Inside a small camera drone, one part carries the electronics stack, steadies the battery below and holds the body's half of the nose connector.

Datum: centre of the stack's seat; x aft, z up.

- Side plates: inner faces y ±16.5, screw holes at x ±14, z -2.
- Boards: M2 screws on 20 x 20, through grommets that stand on z 0, often unscrewed. Under the lower board, whose underside is at z 2.7, a service socket at x -17.3, y 0 opens forward.
- Pack: top face at x 2.4, z -9.7, falling 6° toward the tail; a foam pad 3 thick, squeezed to 2, presses on it.
- Pin block 5 x 12 x 4: back at x -46.1, z 12.4, facing forward and 36° down. Its pins push back with 7.2 N.
- The nose has two 3 mm pilots at y ±9 beside it, whose spacing may vary.
- Each body shell has a socket of 2.9 at x -43.3, z 14.4, from y 19.8 out to 22.4.
- Two lamps, 8 x 5, backs at y ±18.6, x -50.3, z 4.6. Two strip aerials and a radio must sit ahead of the side plates.
- 120 a year.

The hard requirement is the connector, 46 mm ahead of the stack and beyond the side plates. A cross bridge carries it, with a peg at each end that stands in a shell's socket. The bridge is 7 mm deep along the pins' push: 7.2 N over 38.8 mm bends it about 0.1 mm. Across the push it is only 1.6 mm thick, so that it can follow the nose's pilots.

One pilot bush is round and places the nose. The other is a slot 0.6 mm longer, which only stops it turning, so a small spacing error cannot jam it. Both mouths are chamfered.

Two 4 mm bars span the plates, cut lower between the posts. The four posts take melted-in M2 inserts, since threads in nylon would wear with repeated service. Two ribs drop from the bars to a 0.8 mm plate for the foam pad.

Slim struts to the bridge carry the aerials and the radio. Printed PA12 makes this open shape in one piece and does not screen them.

The part in CadQuery (millimetres):

```python
"""Board deck. Carries the boards and steadies the pack through a foam pad. Its bridge holds the nose's connector and the cheek lamps, the bridge's struts the aerials and the radio.
Drawn in the craft's coordinates, where the brief's datum lies at (-58, 0, 60.5)."""

import math
import cadquery as cq

WALL = 0.8
CHEEK_LAMP_Y = 18.6
CHEEK_X = -108.3
CHEEK_Z = 65.1
NOSE_CORNER = (-121.5, 65.8)
NOSE_SLOPE = 54
CONTACTS = (5, 12, 3)
CONTACTS_S = 4.5
PIN_BLOCK, PLUNGER = 4, (0.9, 0.8)  # the spring pins' diameter, and how far they stand out when pressed in by 0.9 of their 1.4
PILOT, PILOT_Y, PILOT_PLAY, PILOT_BUSH = (3, 6, 1), 9, 0.2, 5  # across, long, its taper
PILOT_SLOT, PILOT_LEAD = 0.6, 0.4  # one bush is so much longer, toward the other; the chamfer of their mouths
CAMERA = (19, 19, 8)
CARRIER_T = 1.4
CARRIER_GAP = 1
CARRIER_N = -CAMERA[2] - CARRIER_GAP
CONTACTS_N = CARRIER_N - CARRIER_T - CONTACTS[2]
PINS_N = CONTACTS_N - PLUNGER[1] - PIN_BLOCK
TAP_PILOT = 1.35
TAP_DEPTH = 5.8
FRAME_IN = 16.5
BAR = 4  # the printed cross bars
INSERT = (3, 3)
BATTERY = (60, 30, 23)
BAY_AT = (-11.3, 23)
BAY_TILT = 6
BATTERY_PAD, BATTERY_PAD_X, BATTERY_GAP = (6, 12, 3), -47, 2  # foam, squeezed by a third
STACK_X = -58
STACK_Z = 60.5
STACK_HOLES = 20
DECK_BARS = (-72, -44)
BRIDGE, BRIDGE_PEG, BRIDGE_STRUT = (1.6, 38.8, 7), (2.6, 2.6), (3, 1)  # the deck's cross bar: deep against the spring pins, thin so that it follows the pilots; a peg at each end stands in a shell


def sind(angle):
    return math.sin(math.radians(angle))


def cosd(angle):
    return math.cos(math.radians(angle))


UP = (True, True, False)


def across(points, y0, y1):
    """Extrudes an outline drawn in x and z from y0 to y1."""
    return cq.Workplane("XZ", origin=(0, y0, 0)).polyline(points).close().extrude(y0 - y1)


NOSE = cq.Plane((NOSE_CORNER[0], 0, NOSE_CORNER[1]), (cosd(NOSE_SLOPE), 0, -sind(NOSE_SLOPE)), (-sind(NOSE_SLOPE), 0, -cosd(NOSE_SLOPE)))


def on(plane, u, n):
    """x and z of the point u along and n above a plane such as the nose's."""
    point = plane.toWorldCoords((u, 0, n))
    return point.x, point.z


BRIDGE_AT = on(NOSE, CONTACTS_S, PINS_N - BRIDGE[2] / 2)
BAY = cq.Location((BAY_AT[0], 0, BAY_AT[1]), (0, 1, 0), BAY_TILT)


def in_bay(x, z):
    point = (BAY * cq.Location((x, 0, z))).toTuple()[0]
    return point[0], point[2]


def side_holes(body, centres, d, depth, half=FRAME_IN):
    """Blind holes into both ends of a cross member, for the side frames' screws."""
    for s in (1, -1):
        body = body.cut(cq.Workplane("XZ", origin=(0, s * half, 0)).pushPoints(centres).circle(d / 2).extrude(s * depth))
    return body


def contacts_rim(plane, height):
    """Locates one half of the nose's connector, whose back lies on the plane; its leads pass between the two ends."""
    return (
        cq.Workplane(plane)
        .rect(CONTACTS[0] + 1.9, CONTACTS[1] + 1.9)
        .rect(CONTACTS[0] + 0.2, CONTACTS[1] + 0.2)
        .extrude(height)
        .cut(cq.Workplane(plane).box(CONTACTS[0] + 2, CONTACTS[1] - 4.4, height, centered=UP))
    )


def pilot_bushes(plane, width, height):
    """One is round and places the nose; the other is a slot, which only keeps it from turning."""
    return (
        cq.Workplane(plane)
        .pushPoints([(0, -PILOT_Y)])
        .circle(width / 2)
        .pushPoints([(0, PILOT_Y)])
        .slot2D(PILOT_SLOT + width, width, 90)
        .extrude(height)
    )


bar_z, (x, z), (strut_w, strut_t) = STACK_Z - BAR / 2, BRIDGE_AT, BRIDGE_STRUT
seat = cq.Plane(NOSE.toWorldCoords((CONTACTS_S, 0, PINS_N)), NOSE.xDir, NOSE.zDir)
bush = CONTACTS_N - PINS_N + 0.5

bars = [(bar, 0) for bar in DECK_BARS]
deck = (
    cq.Workplane("XY", origin=(0, 0, bar_z))
    .pushPoints(bars)
    .box(BAR, 2 * FRAME_IN, BAR)
    # the bars are low between the ribs, which leaves room for the service socket
    .cut(cq.Workplane("XY", origin=(0, 0, STACK_Z)).pushPoints(bars).box(BAR, STACK_HOLES - 2, BAR + 0.8))
)

under, over = [
    [in_bay(BATTERY_PAD_X + s * BATTERY_PAD[0] / 2, BATTERY[2] + BATTERY_GAP + t) for s in (-1, 1)]
    for t in (0, WALL)
]
rib = [(DECK_BARS[0], STACK_Z), (DECK_BARS[0], STACK_Z - BAR), *under, (DECK_BARS[1], STACK_Z - BAR), (DECK_BARS[1], STACK_Z)]
for s in (1, -1):
    deck = deck.union(across(rib, s * STACK_HOLES / 2 - 0.5, s * STACK_HOLES / 2 + 0.5))
deck = deck.union(across(under + over[::-1], -STACK_HOLES / 2, STACK_HOLES / 2))

stack = cq.Workplane("XY", origin=(STACK_X, 0, STACK_Z))
deck = deck.union(stack.rarray(STACK_HOLES, STACK_HOLES, 2, 2).circle(2.7).extrude(-BAR))
deck = deck.cut(
    cq.Workplane("XY", origin=(STACK_X, 0, STACK_Z))
    .rarray(STACK_HOLES, STACK_HOLES, 2, 2)
    .circle(INSERT[0] / 2)
    .extrude(-BAR)
)

mouths = cq.Plane(seat.toWorldCoords((0, 0, bush)), seat.xDir, seat.zDir)  # the pilots' bushes stand 0.5 higher than the pins do when pressed in
bridge = (
    cq.Workplane(seat)
    .workplane(offset=-BRIDGE[2])
    .box(*BRIDGE, centered=UP)
    .union(
        cq.Workplane(seat)
        .workplane(offset=-WALL)
        .pushPoints([(0, s * (CONTACTS[1] / 2 - 0.6)) for s in (1, -1)])
        .box(CONTACTS[0] + 1.9, 3.1, WALL, centered=UP)
    )
    .union(contacts_rim(seat, CONTACTS[2] - 1))
    .union(pilot_bushes(mouths, PILOT_BUSH, -bush - WALL))
    .cut(pilot_bushes(mouths, PILOT[0] + PILOT_PLAY, -bush - WALL))
)
mouth_edges = [
    edge
    for face in bridge.faces(cq.selectors.DirectionMinMaxSelector(seat.zDir)).vals()
    for wire in face.innerWires()
    for edge in wire.Edges()
]
deck = deck.union(bridge.newObject(mouth_edges).chamfer(PILOT_LEAD))

strut = (
    cq.Workplane("XZ", origin=(0, FRAME_IN - 0.1 - strut_t / 2, 0))
    .pushPoints([((x + DECK_BARS[0]) / 2, (z + bar_z) / 2)])
    .slot2D(
        math.hypot(x - DECK_BARS[0], z - bar_z) + strut_w,
        strut_w,
        math.degrees(math.atan2(z - bar_z, x - DECK_BARS[0])),
    )
    .extrude(strut_t / 2, both=True)
)
cheek = across(
    [(x - 2.2, z + 1), (CHEEK_X - 3, CHEEK_Z - 1.5), (CHEEK_X + 2, CHEEK_Z - 1.5), (x + 1.8, z + 1)],
    CHEEK_LAMP_Y - WALL,
    CHEEK_LAMP_Y,
)
tip = BRIDGE[1] / 2 + BRIDGE_PEG[1] - CHEEK_LAMP_Y
peg = (
    cq.Workplane("XZ", origin=(x, CHEEK_LAMP_Y, z))
    .circle(BRIDGE_PEG[0] / 2)
    .extrude(-tip)
    .faces(">Y")
    .chamfer(0.6)
)
for piece in (strut, cheek, peg):
    deck = deck.union(piece).union(piece.mirror("XZ"))

result = side_holes(deck, [(bar, bar_z) for bar in DECK_BARS], TAP_PILOT, TAP_DEPTH)
```
